Upper and lower skin of a tapered wing panel meet at the leading edge, where each needs something to be glued to. Design the backing for the inner part of the right panel. Datum: x aft from the wing root's leading edge, y right, z up from the flat underside.

- Length available: y 375 to 651.5, between a rib joint and the next backing piece.
- Leading edge: x 0, z 7.6 at the inner end; x 26.3, z 5.8 at the outer.
- Outside of the skins at 3.5% of the chord: z 2.7 and 15.5 at x 7.2 inside; z 2.0 and 11.6 at x 31.7 outside.
- Skins are 0.4 mm thick, plus 0.1 mm of glue.
- Ribs begin directly behind the backing.
- Air load at 4 g: up to about 4 N, as the first 3.5% of the chord can carry a quarter of the lift. Grass and handling add knocks.
- Three a year.

Two skin edges butt at the very front, so the backing must lap behind both and hold the nose's curve. That curve tightens along the panel, which rules out a constant section. Printing it in PA12 powder follows the taper without a tool, and nylon takes knocks from grass without cracking.

The strip is a channel, open to the rear, with a 1 mm wall. Its outside lies 0.5 mm inside the wing's surface, for skin and glue. It wraps back to 3.5% of the chord above and below: 7.2 mm at the inner end and 5.3 mm at the outer, enough lap for each skin.

With only about 4 N of air load, spread along 276 mm, a solid nose would add mass and no use here. The ends stop 0.1 mm short of their limits, for glue.

The part in FreeCAD (millimetres):

```python
"""Right inner nose strip."""

import math
import FreeCAD as App
import Part
from FreeCAD import Vector

PLY = 3
BOND = 0.1  # glue line
HALF_SPAN = 900
KINK = 375  # where the centre wing ends
ROOT_CHORD = 205
TIP_CHORD = 105
WING_THICK = 0.123  # of the chord; flat-bottomed, much like Clark Y
CHORD_SLOPE = 0.034  # of the chord line against the flat underside
FLAT_FROM = 0.3  # of the chord
WING_SKIN = 0.4
RIB_FIT = WING_SKIN + BOND  # what is glued inside keeps so far from the outside
WING_EDGE = 0.65  # half the trailing edge's thickness
MIDDLE_RIB = 653
NOSE_STRIP, NOSE_WALL = 0.035, 1  # share of the chord, and wall; both skins lap on it


def between(a, b, t):
    return a + (b - a) * t


def foil(s, nose, chord, thick, edge, inset=0):
    """A point (x, height) on an aerofoil; s runs from -1 (trailing edge, below) over 0 (nose) to 1 (trailing edge, above)."""

    def outside(s):
        u, x = abs(s), s * s
        half = 5 * thick * chord * (0.2969 * u - 0.126 * x - 0.3516 * x**2 + 0.2843 * x**3 - 0.1036 * x**4) + edge * x  # NACA thickness
        under = (edge + CHORD_SLOPE * chord) * max(1 - u / math.sqrt(FLAT_FROM), 0) ** 2.5
        return Vector(nose + chord * x, under + 2 * half * (s > 0), 0)

    way = outside(s + 1e-4) - outside(s - 1e-4)
    way.normalize()
    point = outside(s) + Vector(way.y, -way.x, 0) * inset
    return point.x, point.y


def panel(y, s, inset=0):
    chord = between(ROOT_CHORD, TIP_CHORD, (y - KINK) / (HALF_SPAN - KINK))
    x, z = foil(s, (ROOT_CHORD - chord) / 2, chord, WING_THICK, WING_EDGE, inset)
    return Vector(x, y, z)


def contour(station, s0, s1, inset=0, steps=20):
    curve = Part.BSplineCurve()
    curve.interpolate(
        Points=[panel(station, between(s0, s1, k / steps), inset) for k in range(steps + 1)],
        Parameters=[float(k) for k in range(steps + 1)],
    )
    return curve


def closed(*curves):
    """The wire of curves that follow each other, with straight lines across the gaps."""
    edges = []
    for curve, following in zip(curves, curves[1:] + curves[:1]):
        edges.append(curve.toShape())
        edges.append(Part.LineSegment(curve.EndPoint, following.StartPoint).toShape())
    return Part.Wire(edges)


STRIP_JOINT = MIDDLE_RIB - PLY / 2
stations = (KINK + BOND, STRIP_JOINT - BOND)

s = math.sqrt(NOSE_STRIP)
sections = [closed(contour(y, -s, s, RIB_FIT, 12), contour(y, s, -s, RIB_FIT + NOSE_WALL, 12)) for y in stations]
strip = Part.makeLoft(sections, True, True)  # solid, ruled

result = strip
Part.show(result)
```
